Behind a pump motor turns a 130 mm fan that needs a guard, which must also let air in at the rear and steer it forward over the motor. Taking the rear shield's joint face as datum, the fan occupies 22 to 50 mm behind it and the 15 mm shaft ends at 40 mm; the shield's lugs are 154 mm across and take M4 screws 4.5 mm behind the datum, one on top and one on the side. Between the lugs stand four bolt heads, 9 to 14 mm behind the datum and 150.5 mm across their outer edges. No finger may reach the fan, yet a screwdriver must reach the slotted shaft end along the axis; it stands in splashed surroundings, and 10,000 a year are made.

A thin, stiff cup with a closed end suits a deep drawing in mild steel, painted against splashes. The sheet is 0.8 mm. At 74 mm deep and about 153 mm across, the blank is roughly 1.7 times the cup's diameter, which one draw can manage. Generous corner radii help the metal flow and turn the air.

The mouth is 154.6 mm inside, to go over the shield's lugs, and overlaps the joint by 1 mm. The lugs are 154 mm across, which gives 0.3 mm of play all round; a 154 mm mouth would have none, and a drawn cup's scatter or the paint could make it jam. Within this play the two screws can draw the cowl 0.3 mm down and 0.3 mm sideways, which is 0.42 mm toward the bolt head between them. If the wall stepped in to 151 mm beside the heads, it would leave them only about 0.3 mm and could touch one. So it steps in behind them, from 14.5 to 18 mm behind the datum, and the step ends 4 mm ahead of the fan. The heads then have about 2 mm, and still 1.6 mm when the screws have drawn the cowl over.

The grille has 89 square holes of 7 mm with 3 mm webs, pierced after drawing so that they keep their shape. A finger cannot pass, and the holes give about 4,280 mm² for air. One hole lies on the axis, so a screwdriver reaches the shaft. The grille stands about 22 mm behind the blades. Two 4.5 mm holes take the screws.

The part in FreeCAD (millimetres):

```python
"""Fan cowl. Its mouth is at z = 0, 1 mm ahead of the shield's joint face; z points to the rear and y up."""

import math
import FreeCAD as App
import Part
from FreeCAD import Vector

FIN_R = 77
MOUTH_R = FIN_R + 0.3  # play round the shield's lugs
COWL_SCREW_Z = 4.5
COWL_SCREWS = ((0, 1), (1, 0))  # on top and on the far side, where a screwdriver reaches them
COWL_L, COWL_T, COWL_LAP = 74, 0.8, 1
VENT, VENT_PITCH, VENT_R = 7, 10, 52  # grille
VENTS = [(i * VENT_PITCH, j * VENT_PITCH) for i in range(-5, 6) for j in range(-5, 6) if math.hypot(i, j) * VENT_PITCH < VENT_R]


def outline(*corners):
    """Face in the XZ plane; a corner's third number is its fillet radius."""
    points = [Vector(c[0], 0, c[1]) for c in corners]
    edges = []
    start = end = points[0]
    for i in range(1, len(corners)):
        p = points[i]
        if len(corners[i]) == 3:
            r = corners[i][2]
            u = (points[i - 1] - p).normalize()
            v = (points[(i + 1) % len(points)] - p).normalize()
            half = u.getAngle(v) / 2
            a = p + u * (r / math.tan(half))
            b = p + v * (r / math.tan(half))
            middle = p + (u + v).normalize() * (r / math.sin(half) - r)
            edges.append(Part.LineSegment(end, a).toShape())
            edges.append(Part.Arc(a, middle, b).toShape())
            end = b
        else:
            edges.append(Part.LineSegment(end, p).toShape())
            end = p
    edges.append(Part.LineSegment(end, start).toShape())
    return Part.Face(Part.Wire(edges))


def cowl_form(t):
    """The room inside the cowl, grown by t."""
    # the wall steps in behind the heads of the through bolts
    profile = outline((0, 0), (MOUTH_R + t, 0), (MOUTH_R + t, 15.5 + 0.24 * t, 3 + t), (75.5 + t, 19 + 0.24 * t, 4 - t), (75.5 + t, 45 + 0.15 * t, 12 + t),
                      (67 + 0.74 * t, COWL_L - COWL_T + t, 6 + t), (0, COWL_L - COWL_T + t))
    return profile.revolve(Vector(0, 0, 0), Vector(0, 0, 1), 360)


cowl = cowl_form(COWL_T).cut(cowl_form(0))

# grille
vent = Part.makeBox(VENT, VENT, 3, Vector(-VENT / 2, -VENT / 2, COWL_L - 2))
vent = vent.makeFillet(1, [e for e in vent.Edges if e.BoundBox.ZLength > 1])
cowl = cowl.cut([vent.translated(Vector(x, y, 0)) for x, y in VENTS])

for x, y in COWL_SCREWS:
    seat = Vector((MOUTH_R - 1) * x, (MOUTH_R - 1) * y, COWL_LAP + COWL_SCREW_Z)
    cowl = cowl.cut(Part.makeCylinder(2.25, 2, seat, Vector(x, y, 0)))

result = cowl
Part.show(result)
```
